Two pillars in each hard drive hold the actuator's yokes apart and lead magnetic flux between them. The lower yoke is 2.5 mm thick with a 2.0 mm through hole for each pillar, and its top face is 6.1 mm below the upper yoke. The upper yoke drops on loosely, is located by 2.1 mm holes, the shallower one 1.4 deep, and is pulled down with 30 N shared among three supports. Each pillar returns about 12 µWb. One of them also wears a rubber sleeve of 2.7 mm bore, which the coil fork hits with up to 3 N, 3 mm above the lower yoke. The air inside is clean and sealed. Make 4,000,000 a year.

Flux sets the thickness. At 3 mm diameter the section is 7.07 mm², and 12 µWb gives 1.7 T. A 2.5 mm body would have to carry 2.4 T, beyond what mild steel can. The rubber sleeve also stretches over 3 mm and stays put.

The post is cold-headed from C10C steel, which is soft enough to form and conducts flux well, then nickel-plated against rust. Three plain steps release from the dies, and nothing needs cutting.

The lower spigot is 2.02 mm across and 2.4 long, a press fit that ends 0.1 inside the yoke. The body is 6.1 long, so its shoulders set the distance between the yokes. The upper spigot, 2.0 across and 1.2 long, slips into the 2.1 holes and clears the bottom of the shallow one.

The fork's 3 N at 3 mm bends the lower spigot with about 11 MPa, which is harmless.

The part in CadQuery (millimetres):

```python
"""Stop post."""

import cadquery as cq

UPPER_YOKE_Z = 11
LOWER_YOKE_T = 2.5
LOWER_YOKE_Z = 2.4
LOWER_YOKE_TOP = LOWER_YOKE_Z + LOWER_YOKE_T
POST_D = 3
SPIGOT_D = 2

POST_STEPS = [(SPIGOT_D + 0.02, LOWER_YOKE_Z + 0.1, LOWER_YOKE_TOP), (POST_D, LOWER_YOKE_TOP, UPPER_YOKE_Z),
              (SPIGOT_D, UPPER_YOKE_Z, UPPER_YOKE_Z + 1.2)]  # diameter, from, to

post = cq.Workplane("XY")
for d, z0, z1 in POST_STEPS:
    post = post.union(cq.Workplane("XY", origin=(0, 0, z0)).circle(d / 2).extrude(z1 - z0))

result = post
```
